- Toothed sheet for the rotor of a three-phase stepper motor with 1.2 degree steps. Sheets are stacked into 13 mm cores, which sit in pairs across ring magnets.
- The two cores of a pair must stand half a tooth pitch apart, on one straight shaft groove.
- Shaft, from its axis: seat 20.03 mm in diameter; groove 3.04 mm wide, its floor 8.6 mm from the axis.
- Stator: 48.2 mm bore, teeth 1.2 mm wide; 0.1 mm radial running gap.
- Magnet: 42 mm outside, 20.2 mm inside.
- 7.8 N m shared by 208 sheets; up to 1,000 rpm.
- Sheets must hold together as a core before pressing on.
- 2 million a year.

Three phases and 1.2 degrees call for 360 / (6 x 1.2) = 50 teeth. Two million sheets a year call for a progressive die, in 0.5 mm electrical steel.

The outside is 48 mm. Teeth are 1.2 mm wide at the tip to match the stator's, about 0.4 of their pitch. The gaps are 1.4 mm deep, with flanks at 15 degrees and a 0.7 mm root radius.

One sheet has to serve both cores of a pair. A 3 mm tab in the bore stands a quarter pitch off the teeth, so a core that is turned over lands half a pitch from its partner. In the 3.04 mm groove it can shift only 0.02 mm either way, or 0.12 degrees. The tab is 1.2 mm high and clears the groove's floor by 0.2 mm.

The 20 mm bore grips the seat by 0.03 mm, so the fit carries the torque and the tab only sets the angle. Five pegs on a 16 mm radius lock the sheets together. They stand 0.25 mm proud, so a core can't be made of this sheet alone: the last sheet on the pegs' side needs 2.5 mm holes right through in their place, or the pegs would hold the core off the magnet, or off the spacer between two pairs.

The model, in CadQuery:

```python
"""Rotor lamination."""

import math
import cadquery as cq

TOOTH = 1.2
DIMPLE_D = 2.5
DIMPLE_HEIGHT = 0.25
ROTOR_D, ROTOR_TEETH, ROTOR_BORE = 48, 50, 20
GAP_FLANK, GAP_R = 15, 0.7
ROTOR_SHEET = 0.5
ROTOR_DIMPLES, ROTOR_DIMPLE_CIRCLE = 5, 16
TAB_WIDTH, TAB_HEIGHT, TAB_R = 3, 1.2, 0.25


def lean(height, degrees):
    return height * math.tan(math.radians(degrees))


ROTOR_PITCH = 360 / ROTOR_TEETH


def rotor_gap(beyond):
    """The gap between two teeth, about +x, drawn so far beyond their tips."""
    half_angle = math.radians(ROTOR_PITCH / 2) - TOOTH / ROTOR_D
    x, y = ROTOR_D / 2 * math.cos(half_angle), ROTOR_D / 2 * math.sin(half_angle)
    mouth = y + lean(beyond, GAP_FLANK)
    root = (x - y / lean(1, GAP_FLANK), 0)
    return (
        cq.Sketch()
        .polygon([root, (x + beyond, -mouth), (x + beyond, mouth), root])
        .vertices("<X")
        .fillet(GAP_R)
    )


thickness = ROTOR_SHEET

# The tab stands on +x.
tab = (
    cq.Workplane("XY")
    .box(2 * TAB_HEIGHT, TAB_WIDTH, thickness, centered=(True, True, False))
    .edges("|Z")
    .fillet(TAB_R)
    .translate((ROTOR_BORE / 2, 0, 0))
)

gaps = (
    cq.Workplane("XY")
    .polarArray(0, ROTOR_PITCH / 4, 360, ROTOR_TEETH)
    .placeSketch(rotor_gap(0.5))
    .extrude(thickness)
)

dimples = (
    cq.Workplane("XY")
    .polarArray(ROTOR_DIMPLE_CIRCLE, 0, 360, ROTOR_DIMPLES)
    .circle(DIMPLE_D / 2)
    .extrude(DIMPLE_HEIGHT)
)

sheet = (
    cq.Workplane("XY")
    .circle(ROTOR_D / 2)
    .circle(ROTOR_BORE / 2)
    .extrude(thickness)
    .union(tab)
    .cut(gaps)
    .cut(dimples)
    .union(dimples.translate((0, 0, thickness)))
)

result = sheet
```
